Inside the wrist, a mitre gear must drive the wave generator of the last joint's reducer. Design the shaft between them.

Datum is the point where the two gears' axes cross; z runs along the shaft. The gear has a 6 mm bore, its hub's back at z = 20 and an M3 set screw at 16.5; below z = 7 the space belongs to its partner. Two 8 x 16 x 5 mm bearings sit at z = 22 to 27 and 62 to 67, with inner rings 10.6 mm across. They are bonded on, to keep their play.

The wave generator's 8 mm bore begins at z = 70.5 and ends in a floor at 78. A countersunk M4 screw passes through the floor. Near it the bore has a flat, 3.53 mm from the axis.

Peak torque is 0.27 N m, at up to 7,000 rpm, in grease. 300 a year.

From z = 7 to 78, the shaft is 71 mm long. I turn it from 42CrMo4 bar, which bruises less under a set screw than plain carbon steel.

The gear's end is 5.97 mm and the rest 7.97 mm. Both slip into their bores, and the 0.03 mm under the bearings is room for the bonding compound. Between gear and first bearing stands a collar, 2 mm long and 10.4 mm across. It fixes the gear's distance from the crossing point, and meets the bearing only on its 10.6 mm inner ring.

Two flats, 0.5 mm deep, are milled last: one under the gear's set screw, one from z = 72 for the flat in the wave generator's bore. An M4 thread in the end draws the generator's floor against the shaft.

Torsion at the thin end is about 16 × 270 / (π × 5.97³) = 6.5 MPa, so the bores set the sizes.

CAD program (build123d, mm):

```python
"""J6 input shaft."""

import math
from typing import NamedTuple
from build123d import *

FRONT = (1, 0, 0)
FAR = (0, 1, 0)
UP = (0, 0, 1)
DOWN = (0, 0, -1)
SLIP = 0.03
LEAD = 0.5  # lead-in chamfer
PITCH = {3: 0.5, 4: 0.7, 5: 0.8, 6: 1, 8: 1.25, 10: 1.5, 12: 1.75, 20: 2}  # M20 is a fine thread
DRILL_POINT, JIG_POINT = 140, 118


def polar(r, angle, x=0, y=0):
    return x + r * math.cos(math.radians(angle)), y + r * math.sin(math.radians(angle))


def ring(d, count, start=0):
    """The places on a bolt circle."""
    return [polar(d / 2, start + 360 * k / count) for k in range(count)]


def facing(at, way, x=None):
    """The plane through a point that looks along way."""
    return Plane(at, x_dir=x or (FAR if abs(Vector(way).X) > 0.9 else FRONT), z_dir=way)


def corners(points):
    """The path through points (x, y) or (x, y, r), where a positive r rounds the corner and a negative one chamfers it."""
    path = []
    for before, point, after in zip(points[-1:] + points[:-1], points, points[1:] + points[:1]):
        here, r = Vector(point[:2]), point[2] if len(point) > 2 else 0
        back, on = (Vector(before[:2]) - here).normalized(), (Vector(after[:2]) - here).normalized()
        half = math.radians(back.get_angle(on)) / 2
        leg = r / math.tan(half) if r > 0 else -r
        centre = tuple(here + (back + on).normalized() * (r / math.sin(half)))[:2] if r > 0 else None
        path.append((tuple(here + back * leg)[:2], tuple(here + on * leg)[:2], centre, math.copysign(1, on.cross(back).Z)))
    return path


def oblong(x0, x1, y0, y1, r):
    return corners([(x0, y0, r), (x1, y0, r), (x1, y1, r), (x0, y1, r)])


def outline(path):
    """The face inside a path."""
    if len(path) == 2 and path[0][2] == path[1][2]:
        return Face(Wire.make_circle(math.dist(path[0][0], path[0][2]), Plane(path[0][2])))
    edges = []
    for (start, end, centre, turn), following in zip(path, path[1:] + path[:1]):
        if centre:
            edges.append(Edge.make_tangent_arc(start, Vector(centre[1] - start[1], start[0] - centre[0]) * turn, end))
        elif math.dist(start, end) > 1e-6:
            edges.append(Edge.make_line(start, end))
        if math.dist(end, following[0]) > 1e-6:
            edges.append(Edge.make_line(end, following[0]))
    face = Face(Wire(edges))
    return face if face.normal_at().Z > 0 else -face


def turned(points, plane=Plane.XY):
    """The solid of revolution of a half section (r, z) about the plane's normal."""
    with BuildPart() as part:
        revolve(Plane.XZ * outline(corners(points)), Axis.Z)
    return plane * part.part.solid()


def barrel(d, start, end, plane=Plane.XY, bore=0):
    return turned([(bore / 2, start), (d / 2, start), (d / 2, end), (bore / 2, end)], plane)


class Flat(NamedTuple):
    """A face milled right across."""
    plane: Plane


class Pocket(NamedTuple):
    """A milled pocket (x0, x1, y0, y1, corner radius), whose floor lies in the plane."""
    plane: Plane
    size: tuple
    height: float


class Seat(NamedTuple):
    """A bore or spot face that runs down from the plane; cored is the hole that is there before it."""
    plane: Plane
    d: float
    depth: float
    cored: float = 0
    fit: bool = False
    lead: float = 0


class Bore(NamedTuple):
    """Roughed seats that lie in line, finished in one pass from the plane."""
    plane: Plane
    d: float
    depth: float


class Spigot(NamedTuple):
    """A round register that stands on the plane, cleared out to outer."""
    plane: Plane
    d: float
    height: float
    outer: float


class Holes(NamedTuple):
    """Holes that run down from the plane: drill, ream, tap or spot (flat floor). sink: a counterbore's diameter and its height above the plane."""
    plane: Plane
    spots: list
    d: float
    depth: float
    kind: str = "drill"
    sink: tuple = None
    above: float = 0
    jig: bool = False

    def places(self, lift=0):
        return [self.plane.location * Pos(x, y, lift) for x, y in self.spots]

    def pilot(self):
        """Diameter and depth of the drilled hole."""
        if self.kind == "tap":
            return round((self.d - PITCH[self.d]) * 20 + 0.01) / 20, self.depth + 3 * PITCH[self.d]
        return (self.d - 0.2, self.depth + (not self.jig)) if self.kind == "ream" else (self.d, self.depth)

    def cutter(self):
        d, depth = self.pilot()
        top = self.sink[1] if self.sink else self.above
        mouth = [(self.sink[0] / 2, top), (self.sink[0] / 2, 0), (self.d / 2, 0)] if self.sink else [(self.d / 2, top)]
        core = [(d / 2, -self.depth), (d / 2, -depth)] if depth > self.depth else []
        tip = depth + (self.kind != "spot") * d / 2 / math.tan(math.radians((JIG_POINT if self.jig else DRILL_POINT) / 2))
        return turned([(0, top), *mouth, (self.d / 2, -self.depth), *core, (0, -tip)])

    def threads(self):
        return [{"male": False, "d": self.d, "pitch": PITCH[self.d], "from": list(a.position), "to": list(b.position)} for a, b in zip(self.places(), self.places(-self.depth))]


def cutters(cut, reach=900):
    """The metal that a feature takes away."""
    if isinstance(cut, Flat):
        return [cut.plane * Solid.make_box(2 * reach, 2 * reach, reach, Plane((-reach, -reach, 0)))]
    if isinstance(cut, Pocket):
        return [cut.plane * Solid.extrude(outline(oblong(*cut.size)), (0, 0, cut.height))]
    if isinstance(cut, Seat):
        r = cut.d / 2
        return [turned([(0, 0), (r + cut.lead, 0), *[(r, -cut.lead)] * bool(cut.lead), (r, -cut.depth), (0, -cut.depth)], cut.plane)]
    if isinstance(cut, Bore):
        return [barrel(cut.d, -cut.depth, 0, cut.plane)]
    if isinstance(cut, Spigot):
        return [barrel(cut.outer, 0, cut.height, cut.plane, cut.d)]
    cutter = cut.cutter()
    return [place * cutter for place in cut.places()]


class Reducer(NamedTuple):
    """Strain-wave unit with a crossed roller bearing: output face at z = 0, the rest toward -z."""
    d: float
    proud: float  # of the output over the housing
    length: float  # of the housing
    output: float
    output_length: float
    cup: float
    wave: float  # width of the wave generator
    back: float  # thickness of the housing's back
    seal: float
    circle: float
    screws: int
    start: float  # angle of the first screw
    screw: int
    output_circle: float
    output_screws: int
    output_screw: int
    ratio: int
    dowel: int
    dowel_circle: float
    nose: float = 0  # length of the register ahead of the housing's flange

    def bolts(self, turn=0):
        return ring(self.circle, self.screws, self.start + turn)

    def dowels(self):
        return [(0, -self.dowel_circle / 2)]


J5_REDUCER = Reducer(62, 1, 21, 44, 10, 43, 7, 3, 2, 55, 6, 30, 3, 34, 6, 3, 50, 3, 34)
J6_REDUCER = Reducer(54, 2.5, 18, 36, 9, 35, 6, 3, 2, 47, 6, 0, 3, 18, 6, 3, 80, 3, 30)
WAVE_SCREW, WAVE_FLOOR = 4, 3.5  # the end screw that draws the J5 and J6 wave generators onto their shafts
FLAT = 0.5  # depth of the flats on the small shafts


class Bearing(NamedTuple):
    bore: float
    d: float
    width: float
    inner: float  # outside of the inner ring

    @property
    def tight_seat(self):
        """The middle of an N7 bore."""
        return self.d - (0.015 if self.d > 18 else 0.01)

    @property
    def journal(self):
        """Radius of a k5 journal."""
        return (self.bore + 0.01) / 2


B688 = Bearing(8, 16, 5, 10.6)
NOSE_END = 70
J5_FACE = 34
J5_BACK = J5_FACE - J5_REDUCER.proud - J5_REDUCER.length
MITRE_BACK = 20
MITRE_TOE = 7
MITRE_BORE = 6
COLLAR_D, INNER_BEARING = 10.4, MITRE_BACK + 2
J6_FACE = NOSE_END + J6_REDUCER.length + J6_REDUCER.proud


def flat_on(d, start, end):
    """A flat on a shaft's +x side."""
    return Pocket(facing((d / 2 - FLAT, 0, 0), FRONT, UP), (start, end, -8, 8, 4.5), 2 * FLAT)


def slip(d):
    """Radius of a pilot that slips into a bore of diameter d."""
    return (d - SLIP) / 2


def level(z):
    return Plane.XY.offset(z)


SMALL_R = slip(B688.bore)
J5_SHAFT_IN = J5_BACK + 0.5 + WAVE_FLOOR - J5_FACE
J6_SHAFT_END = J6_FACE - J6_REDUCER.output_length - WAVE_FLOOR
J5_END_TAP, J6_END_TAP = (Holes(plane, [(0, 0)], WAVE_SCREW, 10, "tap") for plane in (facing((0, 0, J5_SHAFT_IN), DOWN), level(J6_SHAFT_END)))


def gear_shaft(end):
    return [(0, MITRE_TOE), (slip(MITRE_BORE), MITRE_TOE, -0.3), (slip(MITRE_BORE), MITRE_BACK), (COLLAR_D / 2, MITRE_BACK), (COLLAR_D / 2, INNER_BEARING), (SMALL_R, INNER_BEARING), (SMALL_R, end, -LEAD), (0, end)]


GEAR_FLAT = flat_on(MITRE_BORE, MITRE_TOE - 2, MITRE_BACK - 1)
J6_SHAFT_FLATS = [GEAR_FLAT, flat_on(B688.bore, NOSE_END + 2, J6_SHAFT_END + 3)]
section = gear_shaft(J6_SHAFT_END)
cuts = [*J6_SHAFT_FLATS, J6_END_TAP]

with BuildPart() as part:
    revolve(Plane.XZ * outline(corners(section)), Axis.Z)
    for cut in cuts:
        add(cutters(cut), mode=Mode.SUBTRACT)

result = part.part
```
